A round circuit board, 56 mm across, is screwed flat to the aluminium floor of a 60 mm bore by three M2.5 screws on a 47 mm circle, at 25°, 160° and 295°. Something must lie between the two that keeps the board's 48 V contacts off the metal and leads its heat away: the board draws up to 86 W and passes on 72 W, so at most 14 W stay behind. The screws are 6 mm long, the board is 1.6 mm thick, the surroundings reach 45 °C, and one is needed in each of 600 products a year.

The layer must insulate, conduct heat and follow small unevenness under light screw force. Soft silicone sheet does all three; mica or a hard film would leave air gaps under the solder joints.

I take 0.5 mm. Over the board's whole face, about 2,440 mm², even a sheet of only 1 W/(m·K) has 0.2 K/W, so 14 W costs about 3 K. A thicker sheet would give nothing back in heat and would take thread from the 6 mm screws, which still reach 3.9 mm into the floor.

The outline repeats the board's 56 mm circle, so no contact overhangs bare metal. Three 3 mm holes let the M2.5 screws through without dragging the soft edge. A steel-rule die cuts outline and holes in one stroke.

CAD program (CadQuery, mm):

```python
"""Thermal pad."""

import math
import cadquery as cq

TOOL_BOARD_D, TOOL_BOARD_PCD, THERMAL_PAD_T = 56, 47, 0.5


def circle(pcd, angles):
    """Places on a pitch circle."""
    return [(pcd / 2 * math.cos(math.radians(a)), pcd / 2 * math.sin(math.radians(a))) for a in angles]


def make_thermal_pad():
    """Insulates the tool board from the flange and takes its heat."""
    return (
        cq.Workplane("XY")
        .circle(TOOL_BOARD_D / 2)
        .pushPoints(circle(TOOL_BOARD_PCD, (25, 160, 295)))
        .circle(1.5)
        .extrude(THERMAL_PAD_T)
    )


result = make_thermal_pad()
```
